A plastic RJ45 jack body, 16.1 mm wide, 14.8 mm high and ending 17.3 mm behind the jack's face, needs a metal screen that joins the plug's screen to the circuit board's earth and also shuts in a contact carrier pushed into the body from the rear. Jacks stand at 17 mm pitch; measured from the face and the board's top, the mouth is 11.9 x 6.8 mm starting 3.7 mm up, with latch slots above it 6.3 and 4.06 mm wide, and the body has a groove 3.2 mm high in each side of the mouth, centred 6.4 mm up. Plugs are about 11.7 mm wide and are swapped often, the board has 1.3 mm earth holes at ±6.5 mm, 17.5 mm back, and a 1.2 mm panel stands before the lowest 2.2 mm of the jack. The need is 240,000 a year.

One piece has to be a spring, a solderable earth and a lid, which points to phosphor bronze: 0.25 mm strip, cut in a progressive die and nickel plated. At 17 mm pitch a 16.7 mm wide screen leaves 0.3 mm between jacks.

The sides fold back from the face and keep it stiff where the fingers start. The two fingers are cut from the scrap of the mouth, 2.2 mm wide, and lean in by 7 degrees. Their crests stand about 0.5 mm inside the mouth's side walls, so every plug bends them; the force, estimated at 1.5 N each, has to be tested.

The top runs on into a rear flap, folded down once the carrier is in. Two 3 mm wide tabs from the sides fold behind the flap and lock it. Its two 1 mm legs go into the earth holes, while the flap itself stops 0.5 mm above the board.

CAD program (FreeCAD, mm):

```python
"""Jack shield."""

import FreeCAD as App
import Part
from FreeCAD import Vector
from math import cos, radians, tan

TAIL_L = 3  # of every solder tail, from the board's top
JACK_W, JACK_H, NOSE_Z = 16.7, 15.1, 2.7
MOUTH_H = 6.8
MOUTH_Z = 3.7
SHOULDER_W, SHOULDER_Z, LATCH_W, LATCH_Z = 6.3, 12.2, 4.06, 13.8
JACK_D = 17.6
NOSE_D = 1.6
PEG_Y = 6
SHIELD_T, SHIELD_R, PLAY = 0.25, 0.5, 0.05
FACE_W, FACE_SILL, FACE_TAB = 12.3, 0.4, 1.3
FINGER_W, FINGER_Z, FINGER_X, FINGER_Y, FINGER_TIP, FINGER_LEAN = 2.2, 6.4, 6.2, 5.2, 0.8, 7
LEG_W = 1
LEG_X = 6.5
FLAP_Z = 0.5
LOCK_W, LOCK_L, LOCK_Z = 3, 2, 3  # two tabs hold the rear flap shut


def band(width, low, high, depth):
    """A block about the middle, between two heights, from the front to this depth."""
    return Part.makeBox(width, depth, high - low, Vector(-width / 2, 0, low))


def folded(points, across, t, radius):
    """A sheet whose middle follows the points, with this inside radius, extruded across."""
    start, *corners, end = points
    into = (corners[0] - start).normalize()
    path = [(start, into)]
    for corner, after in zip(corners, [*corners[1:], end]):
        out = (after - corner).normalize()
        half = into.getAngle(out) / 2
        reach = (radius + t / 2) * tan(half)
        inset = (radius + t / 2) * (1 / cos(half) - 1)
        path += [
            (corner - into * reach, into),
            (corner + (out - into).normalize() * inset, (into + out).normalize()),
            (corner + out * reach, out),
        ]
        into = out
    path.append((end, into))
    normal = Vector(across).normalize()
    left = [p + normal.cross(d) * (t / 2) for p, d in path]
    right = [p - normal.cross(d) * (t / 2) for p, d in path]

    section = [Part.LineSegment(right[0], left[0]), Part.LineSegment(left[-1], right[-1])]
    for side in (left, right):
        section += [Part.LineSegment(a, b) for a, b in zip(side[::3], side[1::3])]
        section += [Part.Arc(a, b, c) for a, b, c in zip(side[1::3], side[2::3], side[3::3])]
    edges = Part.sortEdges([curve.toShape() for curve in section])[0]
    return Part.Face(Part.Wire(edges)).extrude(across)


t, mid, outer = SHIELD_T, SHIELD_T / 2, SHIELD_R + SHIELD_T
top, x, rear, edge = JACK_H - mid, JACK_W / 2 - mid, JACK_D - mid, JACK_H - outer

# the sides are folded from the face, and hold it stiff under the fingers
shield = folded(
    [
        Vector(-x, JACK_D - outer, FLAP_Z),
        Vector(-x, mid, FLAP_Z),
        Vector(x, mid, FLAP_Z),
        Vector(x, JACK_D - outer, FLAP_Z),
    ],
    Vector(0, 0, edge - FLAP_Z),
    t,
    SHIELD_R,
)
shield = shield.cut(band(JACK_W, 0, NOSE_Z, NOSE_D))

# top and rear flap
flap_x = JACK_W / 2 - outer
shield = shield.fuse(
    folded(
        [
            Vector(-flap_x, mid, LATCH_Z),
            Vector(-flap_x, mid, top),
            Vector(-flap_x, rear, top),
            Vector(-flap_x, rear, FLAP_Z),
        ],
        Vector(2 * flap_x, 0, 0),
        t,
        SHIELD_R,
    )
)

# the stepped mouth
root = FINGER_X + (SHIELD_R + mid) * tan(radians(45 - FINGER_LEAN / 2))
for opening in (
    band(FACE_W - 2 * FACE_TAB, NOSE_Z + FACE_SILL, FINGER_Z, t),
    band(FACE_W, MOUTH_Z - mid, MOUTH_Z + MOUTH_H + mid, t),
    band(SHOULDER_W + t, FINGER_Z, SHOULDER_Z + mid, t),
    band(LATCH_W + t, FINGER_Z, edge - 2 * t, t),
    band(2 * root + t, FINGER_Z - FINGER_W / 2 - t, FINGER_Z + FINGER_W / 2 + t, t),
):
    shield = shield.cut(opening)

# two fingers, which stand 0.4 into the plug's way and press on its screen with 1.5 N; two tabs behind the flap
crest, lock = FINGER_X - FINGER_Y * tan(radians(FINGER_LEAN)), rear + PLAY + t
for z, width, points in (
    (FINGER_Z, FINGER_W, [(root + t, mid), (FINGER_X, mid), (crest, mid + FINGER_Y), (crest + SHIELD_R, mid + FINGER_Y + FINGER_TIP)]),
    (LOCK_Z, LOCK_W, [(x, PEG_Y), (x, lock), (x - LOCK_L, lock)]),
):
    strip = folded([Vector(u, v, z - width / 2) for u, v in points], Vector(0, 0, width), t, SHIELD_R)
    shield = shield.fuse(strip).fuse(strip.mirror(Vector(0, 0, 0), Vector(1, 0, 0)))

# solder legs on the rear flap
flank = [(LEG_W / 4, -TAIL_L), (LEG_W / 2, LEG_W - TAIL_L), (LEG_W / 2, FLAP_Z)]
outline = [*flank, *[(-u, v) for u, v in reversed(flank)], flank[0]]
leg = Part.Face(Part.makePolygon([Vector(u, rear - mid, v) for u, v in outline])).extrude(Vector(0, t, 0))
shield = shield.fuse(leg.translated(Vector(-LEG_X, 0, 0))).fuse(leg.translated(Vector(LEG_X, 0, 0)))

result = shield.removeSplitter()
Part.show(result)
```
